This tube joins a pool cleaner's foot to its hose swivel. It leans at 45° from a point 35 mm above the floor, and stations run up its axis from there. The soft foot grips it in a level octagonal slot, 120 by 127 mm and 4 mm high. A valve cartridge enters from below: its 3 mm O-ring lies in a 64.9 mm groove at station 44, it stops at 48.5, its two side clips catch at 21.4 on a 37.1 mm radius, and its 3 mm side keyways need guiding. On top, a collar of 47 mm bore with two 3 mm side screws at 378.5 holds a washer against the end, at 389, round a 37.1 mm spigot. A steel bar, 28 by 28.5 mm, under two 38 mm caps must keep the tube from rolling over. Suction peaks at 0.7 bar, the hose pulls 150 N, and 60,000 a year work in chlorinated water.

Suction tries to crush this tube, so stiffness sets the wall. Near station 200 it is 2.7 mm on a 32 mm mean radius, which in HDPE (E = 800 MPa) collapses at about 1.4 bar; 2 mm would fail at 0.56 bar.

It is injection moulded in one piece between side halves. The bore widens all the way to the mouth, so one long core draws out. A step in it stops the cartridge, 7 mm windows take the clips, and two pointed ribs steer the keyways. At station 44 the bore is 70.2 mm, which squeezes the O-ring by 11%.

A 4 mm flange, chamfered at the front, enters the foot's slot. A thin keel holds the bar 54 mm below the axis, where its 1.2 N under water rights the tube. At the top, two pads on the 47 mm stub clock the collar and give each screw 6.1 mm of thread; 75 N a screw is then 4 MPa on average. Wings and scoops stand out at the sides.

CAD program (CadQuery, mm):

```python
"""Body."""

import math
import cadquery as cq

LEAN = 45
DRAFT = 1
SLOPE = math.tan(math.radians(DRAFT))
RISE = (0, math.cos(math.radians(LEAN)), math.sin(math.radians(LEAN)))
LEVEL = cq.Plane((0, 0, 0), (-1, 0, 0), RISE)  # the floor's directions, as the body sees them
FLANGE = [(0, -60.3), (25, -60), (60, -25), (60, 26), (35, 66), (0, 66.4)]
FLANGE_T = 4
FLARE = [(3, 1, 49, 55), (6, 4, 43.5, 53), (10, 8, 39.5, 52), (16, 14, 36.5, 50)]  # height over the flange's underside, shift along the floor, half width, half length
MOUTH = [(-1, -2, 45, 49), (10, 9, 34, 47)]
FLANGE_LEAD = 2  # a chamfer that leads the flange's front under the foot's lip
NECK_FLANGE_AT, STUB_END_AT = 371, 389
SHOULDER_AT = 48.5  # the cartridge's seal stops here, close behind its clips
BODY_SKIN = [(40.6, -55), (36.3, 105), (34.9, 157), (33.6, 203), (31.6, 209), (31, 245), (25.3, 272), (23.7, 368.4)]  # radius, station
BODY_BORE = [(37.8, -55), (36, 32), (35.3, 37), (35, SHOULDER_AT), (33.6, SHOULDER_AT), (31, 200), (28.9, 208), (28.2, 244), (22.5, 271), (21, 364), (18.9, 369), (18.7, STUB_END_AT)]
GUIDE_RIB = [(49, 33, 0.8), (53, 30.3, 2), (208, 28.9, 4.8)]  # station, crest, width: one each side of the bore, for the cartridge's keyways
SEAM_W, SEAM_H = 0.6, 0.12  # the mould's parting line
NECK_FLANGE_D, STUB_D = 60, 47
FACETS, FACET_AT, FACET_DEPTH = (30, 150, 210, 330), 320, 0.7  # shallow flats that run out down the neck
EJECTORS, EJECTOR_D, EJECTOR_SINK = [(34, -9), (16.5, 77), (21.5, 132), (18.5, 182), (12.5, 226)], 6, 0.2  # up, station
KEY_X = 25.3
KEY_W = 7.4
KEY_L = 11.5
BLADE = 2.2  # wings and scoops at their edge
WING_EDGE = [(26, 3, 247), (30.5, 3.5, 236), (41, 5, 211), (52.5, 7, 188), (58, 9.5, 170), (60, 12, 153), (58.5, 14, 133), (53, 15, 114),
             (47.5, 15, 99), (44.5, 13.5, 87), (43, 8.5, 79), (44, 0, 73.5), (47, -8, 71.5), (51, -13, 73.5), (56, -15, 80), (64, -17, 93),
             (70, -19.5, 108), (69, -21.5, 118), (59, -24.5, 132), (43, -28, 149), (30, -29.3, 157), (15, -30, 162)]  # out, up, station
RIB_LEAN, RIB_T = 26, 1.4
SCOOP_RIBS = [(95, [(46, 15), (49, 3), (57, -16.2)]), (117, [(52, 14.6), (55.5, 0), (68, -19.3)]), (139, [(45, 12.9), (47.5, -7), (56, -23.5)])]  # station; out, up
POD_TOP = 29
POD_LOOP = [(POD_TOP, 3), (POD_TOP, 50), (13, 46), (7.5, 22), (11, 5)]  # up, station
POD_EDGE = [(28, -22), (40.5, -10.5), (47.5, 3), (51.5, 18), (51, 33), (47.5, 52)]  # out, station
WINDOW, WINDOW_AT = 7, 24.5
KEEL_T = 4
KEEL_ENDS = [(-32, 127), (-30, 236)]  # up, station
BULB_D, BULB_UP, BULB_AT = 38, -54, 176
SLEEVE_D, SLEEVE_L = 33.2, 12
BALLAST_D = 28
BALLAST_PRESS = 0.08
GROOVE_D = 64.9
SCREW_AT = 378.5
SCREW_PILOT = 2.2


def outline(points, plane="XZ", corners=()):
    """A closed outline; corners lists (index, radius) of those that are rounded. On XZ it is a section to revolve."""
    wire = cq.Wire.makePolygon([cq.Vector(x, y, 0) for x, y in points], close=True)
    for index, radius in corners:
        corner = cq.Vector(*points[index], 0)
        nearest = min(wire.Vertices(), key=lambda v: (v.Center() - corner).Length)
        wire = wire.fillet2D(radius, [nearest])
    flat = cq.Workplane(plane)
    return flat.newObject([wire.moved(cq.Location(flat.plane))]).toPending()


def turned(points, corners=()):
    """A section (radius, z), revolved about the tube's axis."""
    return outline(points, "XZ", corners).revolve(360, (0, 0, 0), (0, 1, 0))


def both_sides(half):
    return half + [(-x, y) for x, y in reversed(half) if x]


def polar(radius, angle):
    return radius * math.cos(math.radians(angle)), radius * math.sin(math.radians(angle))


def blade(place, along, thickness):
    """Cut through a wall that stands out sideways from the tube as far as place, with a round edge and draft."""
    half, root = thickness / 2, 8
    grown = half + (place.x - root) * SLOPE * 0.6
    return (
        cq.Workplane(cq.Plane((0, place.y, place.z), (1, 0, 0), (0, along.y, along.z)))
        .moveTo(place.x - half, half)
        .lineTo(root, grown)
        .lineTo(root, -grown)
        .lineTo(place.x - half, -half)
        .threePointArc((place.x, 0), (place.x - half, half))
        .wire()
        .val()
    )


def body_wing():
    """The wing, which curls under itself into a scoop with three ribs."""
    edge, steps = cq.Edge.makeSpline([cq.Vector(*p) for p in WING_EDGE]), 70
    lean = math.tan(math.radians(RIB_LEAN))
    cuts = [blade(edge.positionAt(k / steps), edge.tangentAt(k / steps), BLADE) for k in range(steps + 1)]
    wing = cq.Workplane(obj=cq.Solid.makeLoft(cuts))
    for station, corners in SCOOP_RIBS:
        cuts = [blade(cq.Vector(x, y, station + y * lean), cq.Vector(0, 1, lean), RIB_T) for x, y in corners]
        wing = wing.union(cq.Workplane(obj=cq.Solid.makeLoft(cuts, True)))
    return wing


def body_pod():
    """The low fin above the foot, with its blind pocket."""
    root, reach = 20, 35
    side = cq.Plane((root, 0, 0), (0, 1, 0), (1, 0, 0))
    loop = outline(POD_LOOP, side, [(1, 9), (2, 6), (3, 30), (4, 6)])
    plate = outline([(POD_TOP, -30), (POD_TOP, 10), (POD_TOP - 3.2, 10), (POD_TOP - 3.2, -30)], side)
    inner = loop.val().offset2D(-3.2)[0]
    outer = inner.offset2D(reach * SLOPE, "intersection")[0].moved(cq.Location(cq.Vector(reach, 0, 0)))
    pocket = cq.Solid.makeLoft([inner, outer])
    plan = (
        cq.Workplane("XZ", origin=(0, POD_TOP + 1, 0))
        .spline(POD_EDGE)
        .lineTo(root - 1, POD_EDGE[-1][1])
        .lineTo(root - 1, POD_EDGE[0][1])
        .close()
        .val()
    )
    return (
        loop.extrude(reach, taper=DRAFT)
        .union(plate.extrude(reach, taper=DRAFT))
        .cut(cq.Workplane(obj=pocket))
        .intersect(cq.Workplane(obj=cq.Solid.extrudeLinear(plan, [], cq.Vector(-0.2, -1, 0) * 28)))
    )


def body_keel():
    r = BULB_D / 2
    low, tip, high = ((BULB_UP + y, BULB_AT + z) for y, z in (polar(r, a) for a in (230, 180, 112)))
    keel = (
        cq.Workplane("YZ")
        .moveTo(*KEEL_ENDS[1])
        .lineTo(KEEL_ENDS[1][0] + 2, BULB_AT)
        .lineTo(*KEEL_ENDS[0])
        .lineTo(*low)
        .threePointArc(tip, high)
        .spline([KEEL_ENDS[1]], tangents=[polar(1, 112 - 90), (0.05, 1)], includeCurrent=True)
        .close()
        .extrude(KEEL_T / 2, both=True)
    )
    sleeve = (
        cq.Workplane("YZ", origin=(0, BULB_UP, BULB_AT))
        .circle(SLEEVE_D / 2)
        .extrude(SLEEVE_L / 2, both=True, taper=DRAFT)
    )
    bore, end = (BALLAST_D - BALLAST_PRESS) / 2, SLEEVE_L / 2
    seat = both_sides([(0, bore), (end - 1, bore + end * SLOPE), (end, bore + 0.5), (end, 0)])
    ballast = (
        cq.Workplane("XY", origin=(0, BULB_UP, BULB_AT))
        .polyline(seat)
        .close()
        .revolve(360, (0, 0, 0), (1, 0, 0))
    )
    return keel.union(sleeve).cut(ballast)


def body_bore():
    return turned([(0, BODY_BORE[0][1]), *BODY_BORE, (0, STUB_END_AT)], [(8, 40), (9, 60)])


def body_guide():
    """A pointed rib along the bore."""
    (r0, z0), (r1, z1) = BODY_BORE[4:6]
    sections = []
    for station, crest, width in GUIDE_RIB:
        root = r0 + 0.3 + (r1 - r0) * (station - z0) / (z1 - z0)
        sections.append(cq.Workplane("XY", origin=((crest + root) / 2, 0, station)).rect(root - crest, width).val())
    return cq.Workplane(obj=cq.Solid.makeLoft(sections, True))


def seam(skin, corners=()):
    """The parting line, at the front and the back of a turned skin (radius, z)."""
    line = [(r + SEAM_H, z) for r, z in skin]
    ridge = outline([*line, *[(r - 1, z) for r, z in reversed(skin)]], "YZ", corners).extrude(SEAM_W / 2, both=True)
    return ridge.mirror("XZ", union=True)


def body_flare(sections):
    """Where the tube widens sideways into its flange."""
    up, across = cq.Vector(0, 0, 1), cq.Vector(1, 0, 0)
    return cq.Solid.makeLoft([
        cq.Wire.makeEllipse(width, length, cq.Vector(0, forward, height), up, across)
        for height, forward, width, length in sections
    ])


def collar_keys(play=0):
    """A bar across the stub, whose ends stand out as the two pads; with play, their keyways."""
    return (
        cq.Workplane("XY", origin=(0, 0, -0.5))
        .rect(2 * (KEY_X + play), KEY_W + 2 * play)
        .extrude(KEY_L + 0.5 + 3 * play, taper=DRAFT)
    )


flange, stub, under = NECK_FLANGE_D / 2, STUB_D / 2, BODY_SKIN[-1][1]
neck = [(flange, under + 0.3), (flange, NECK_FLANGE_AT - 0.2), (stub, NECK_FLANGE_AT), (stub - 0.1, STUB_END_AT - 0.6), (stub - 0.7, STUB_END_AT)]
reach = max(x for x, _ in FLANGE) + 1

# the flange is drawn flat, then laid on the floor
floor = cq.Location(LEVEL)
roof = [(-reach, -1), (reach, -1), (reach, FLANGE_T - 0.7), (0, FLANGE_T), (-reach, FLANGE_T - 0.7)]
front = FLANGE[0][1]
lead = [(front - 1, FLANGE_T - FLANGE_LEAD - 1), (front + FLANGE_LEAD + 1, FLANGE_T + 1), (front - 1, FLANGE_T + 1)]
base = (
    cq.Workplane("XY")
    .polyline(both_sides(FLANGE))
    .close()
    .extrude(FLANGE_T)
    .intersect(cq.Workplane("XZ").polyline(roof).close().extrude(80, both=True))
    .cut(cq.Workplane("YZ").polyline(lead).close().extrude(reach, both=True))
    .union(cq.Workplane(obj=body_flare(FLARE)))
)
base = cq.Workplane(obj=base.val().moved(floor))

ejectors = (
    cq.Workplane("YZ")
    .pushPoints(EJECTORS)
    .circle(EJECTOR_D / 2)
    .extrude(-BODY_SKIN[0][0])
    .cut(turned([(0, BODY_SKIN[0][1]), *[(r - EJECTOR_SINK, z) for r, z in BODY_SKIN], (0, under)]))
)

(r0, z0), (r1, _) = BODY_SKIN[-2:]
run_out = r0 + (r1 - r0) * (FACET_AT - z0) / (under - z0)
facet = [(run_out + 0.1, FACET_AT - 3), (r1 - FACET_DEPTH, under - 3), (r1 + 0.3, under - 1.5), (r0, under - 1.5)]
flat = cq.Workplane("XZ").polyline(facet).close().extrude(r1 / 2, both=True)

body = turned([(0, BODY_SKIN[0][1]), *BODY_SKIN, *neck, (0, STUB_END_AT)], [(4, 6), (5, 6), (6, 40), (7, 60), (8, 1)])
for angle in FACETS:
    body = body.cut(flat.rotate((0, 0, 0), (0, 0, 1), angle))
body = body.cut(ejectors)
body = body.union(seam(BODY_SKIN, [(3, 6), (4, 6), (5, 40), (6, 60)]))
for part in (body_wing(), body_pod()):
    body = body.union(part).union(part.mirror("YZ"))
body = body.cut(cq.Workplane(LEVEL).rect(400, 400).extrude(-200))
body = body.union(base).union(body_keel())
body = body.union(collar_keys().translate((0, 0, NECK_FLANGE_AT)))
body = body.cut(body_bore())
body = body.cut(cq.Workplane(obj=body_flare(MOUTH).moved(floor)))

guide = body_guide()
body = body.union(guide).union(guide.rotate((0, 0, 0), (0, 0, 1), 180))

window = (
    cq.Workplane("YZ", origin=(GROOVE_D / 2, 0, WINDOW_AT))
    .rect(WINDOW, WINDOW)
    .workplane(offset=9)
    .rect(WINDOW + 18 * SLOPE, WINDOW + 18 * SLOPE)
    .loft()
)
body = body.cut(window).cut(window.mirror("YZ"))
body = body.cut(cq.Workplane("YZ", origin=(0, 0, SCREW_AT)).circle(SCREW_PILOT / 2).extrude(KEY_X + 0.5, both=True))

result = body
```
